A servo motor's encoder needs a lid that keeps out dust and water jets (IP55) at up to 100 °C.

Datum: the joint with the rear bracket, z backwards, top at 90°. The bracket offers a lip 70.98 across and 1.8 high, and a flat face for a 1 mm O-ring round it. It has four M3 threads on an 82 circle at 60° and every quarter turn, for screws 20 long that may reach 7.5 below the joint.

Inside, a board 50 across carries a socket whose top is at z 14.4, and an earth wire's lug reaches out to radius 31.5. Nothing may stand behind z 20 or outside an 80 mm square, with 15 x 15 corners free but for an inside radius of 8.

The encoder's lead, 6 across, enters from the top at z 5.8. Its fitted plug, 7 x 3, must go through first. A clamp, 25 x 10.5, then sits there on two M2.5 screws, 19 apart across the motor, reaching 3.5 in. It presses a rubber grommet, an oval of 11 x 8.4 at its foot, onto the top round the lead. We build 20,000 a year.

A deep cup with pockets, needed 20,000 times a year, is a die casting: A380, with draft of 1° outside and 2° inside. Only its mouth is turned.

The mouth is 71 mm across and 2.2 mm deep, so it centres on the lip without bottoming. A rebate 0.8 mm deep and 1.4 mm wide squeezes the O-ring by a fifth. The inside is 15 mm deep, which clears the socket by 0.6 mm, and the back is 2.5 mm thick.

Four notches, 5 mm deep, put the screw heads at z 12.5. From there a 20 mm screw reaches exactly 7.5 mm below the joint, and the heads stay below the back.

The lead's hole is an oval of 6.4 x 9 mm, so the plug passes, and the grommet covers its edge by 1 mm all round. The clamp's threads are 4.2 mm deep in blind holes. About 1 mm of metal remains under the drill, so no water can follow the screws. The clamp sits on the drafted top as cast.

The model, in FreeCAD:

```python
"""Encoder cover."""

import math
import FreeCAD as App
import Part
from FreeCAD import Vector

SQUARE = 80
RELIEF = 25  # from the axis to the walls of the corner reliefs
RELIEF_R = 8
EDGE_R = 2
COVER_L = 17.5
TIE_R = 41  # circle of the cover screws, and of the motor's tie bolts, whose heads lie sunk in the bracket
TIE_ANGLE = 30
COVER_SCREW_ANGLE = 90 - TIE_ANGLE
M3_CLEAR = 3.4
DRAFT = 1
CORE_DRAFT = 2
GATE_STOCK = 0.8  # left on the face at the parting
EAR_POCKET_D = 5
GROOVE_DEPTH = 0.8
LIP_OD = 71
COVER_BACK = 2.5
COVER_EDGE_R = 1
COVER_NOTCH = 5
COVER_NOTCH_R = 3.9
COVER_SEAT_L = 2.2
REBATE_W = 1.4
LEAD_AT = 5.8  # encoder lead, behind the cover's mouth
LEAD_HOLE = 6.4
PLUG_WAY = 2.6  # the cover's hole is a slot, so much longer, that passes the board's plug
CLAMP_THREAD_L, CLAMP_DRILL, CLAMP_DRILL_L = 4.2, 2.05, 4.9  # blind
CLAMP_SPAN = 19

Z_AXIS = Vector(0, 0, 1)


def lean(length, degrees):
    return length * math.tan(math.radians(degrees))


def polar(radius, degrees):
    return radius * math.cos(math.radians(degrees)), radius * math.sin(math.radians(degrees))


def turned(point, degrees):
    c, s = polar(1, degrees)
    return point[0] * c - point[1] * s, point[0] * s + point[1] * c


def outline(corners, z, inset=0):
    """A closed wire at height z through square corners (x, y, radius), counterclockwise, with its sides moved in."""
    points = [Vector(x, y, z) for x, y, radius in corners]
    arcs = []
    for i, (x, y, radius) in enumerate(corners):
        a = (points[i] - points[i - 1]).normalize()
        b = (points[(i + 1) % len(points)] - points[i]).normalize()
        centre = points[i] + (b - a) * radius
        r = radius - round(a.cross(b).z) * inset  # outer corners get tighter, inner ones wider
        arcs.append((centre - b * r, centre + (a - b) * (r / math.sqrt(2)), centre + a * r))
    edges = []
    for i, (start, middle, end) in enumerate(arcs):
        edges.append(Part.Arc(start, middle, end).toShape())
        edges.append(Part.LineSegment(end, arcs[(i + 1) % len(arcs)][0]).toShape())
    return Part.Wire(edges)


def drafted(corners, z, height, degrees):
    """An outline pulled up from z, with sides that lean in by so many degrees."""
    return Part.makeLoft([outline(corners, z), outline(corners, z + height, lean(height, degrees))], True, True)


def quarter_turns(points):
    return [(*turned(p, 90 * k), *p[2:]) for k in range(4) for p in points]


def body_corners():
    """The square with four corner reliefs that all housing pieces share."""
    half = SQUARE / 2
    return quarter_turns([(half, RELIEF, EDGE_R), (RELIEF, RELIEF, RELIEF_R), (RELIEF, half, EDGE_R)])


def cored_hole(mouth, depth, edge_r=0.5):
    """What a tapered, round-edged core pin leaves, from z = 0 up."""
    pin = Part.makeCone(mouth / 2, mouth / 2 - lean(depth, CORE_DRAFT), depth)
    return pin.makeFillet(edge_r, [e for e in pin.Edges if e.CenterOfMass.z > depth - 0.01])


def cover_casting():
    room, depth = LIP_OD / 2 - 0.3, COVER_L - COVER_BACK
    x, y = polar(TIE_R, COVER_SCREW_ANGLE)
    reach = SQUARE / 4
    casting = drafted(body_corners(), -GATE_STOCK, GATE_STOCK + COVER_L, DRAFT)
    casting = casting.makeFillet(COVER_EDGE_R, [e for e in casting.Edges if e.CenterOfMass.z > COVER_L - 0.01])
    # Notches for the screw heads
    x0, y0 = x - COVER_NOTCH_R, y - COVER_NOTCH_R
    corners = [(x0, y0), (x0 + reach, y0), (x0 + reach, y0 + reach), (x0, y0 + reach)]
    notch = drafted([(*c, COVER_NOTCH_R) for c in corners], COVER_L - COVER_NOTCH, COVER_NOTCH + 1, -CORE_DRAFT)
    for k in range(4):
        casting = casting.cut(notch.rotated(Vector(), Z_AXIS, 90 * k))
    # Room for the encoder, and cored ears
    casting = casting.cut(cored_hole(2 * room, depth + GATE_STOCK, 2).translated(Vector(0, 0, -GATE_STOCK)))
    for floor, angle in ((depth, TIE_ANGLE), (depth - COVER_NOTCH, COVER_SCREW_ANGLE)):
        ear = cored_hole(EAR_POCKET_D, floor + GATE_STOCK)
        for k in range(4):
            casting = casting.cut(ear.translated(Vector(*polar(TIE_R, angle + 90 * k), -GATE_STOCK)))
    return casting


CLAMP_SEAT = App.Placement(
    Vector(0, SQUARE / 2 - lean(LEAD_AT + GATE_STOCK, DRAFT), LEAD_AT),
    App.Rotation(Vector(0, -lean(1, DRAFT), 1), Vector(1, 0, 0), Vector(0, 1, lean(1, DRAFT)), "ZXY"),
)


def lead_slot(width, z):
    """The oval of the lead's hole, long across the motor."""
    r, h = width / 2, PLUG_WAY / 2
    return Part.Face(Part.Wire([
        Part.Arc(Vector(r, h, z), Vector(0, h + r, z), Vector(-r, h, z)).toShape(),
        Part.LineSegment(Vector(-r, h, z), Vector(-r, -h, z)).toShape(),
        Part.Arc(Vector(-r, -h, z), Vector(0, -h - r, z), Vector(r, -h, z)).toShape(),
        Part.LineSegment(Vector(r, -h, z), Vector(r, h, z)).toShape(),
    ]))


seat = LIP_OD / 2
cover = cover_casting()
# Joint face, O-ring rebate and seat
section = [(0, -2), (SQUARE, -2), (SQUARE, 0), (seat + REBATE_W, 0), (seat + REBATE_W, GROOVE_DEPTH), (seat, GROOVE_DEPTH), (seat, COVER_SEAT_L), (0, COVER_SEAT_L), (0, -2)]
profile = Part.Face(Part.makePolygon([Vector(r, 0, z) for r, z in section]))
cover = cover.cut(profile.revolve(Vector(), Z_AXIS, 360))
for k in range(4):
    x, y = polar(TIE_R, COVER_SCREW_ANGLE + 90 * k)
    cover = cover.cut(Part.makeCylinder(M3_CLEAR / 2, COVER_L + 2, Vector(x, y, -1)))
lead_hole = lead_slot(LEAD_HOLE, -SQUARE / 8).extrude(Vector(0, 0, SQUARE / 4))
cover = cover.cut(lead_hole.transformed(CLAMP_SEAT.toMatrix()))
for y in (-CLAMP_SPAN / 2, CLAMP_SPAN / 2):
    for diameter, depth in ((2.5, CLAMP_THREAD_L), (CLAMP_DRILL, CLAMP_DRILL_L)):
        hole = Part.makeCylinder(diameter / 2, 2 * depth, Vector(0, y, -depth))
        cover = cover.cut(hole.transformed(CLAMP_SEAT.toMatrix()))

result = cover
Part.show(result)
```
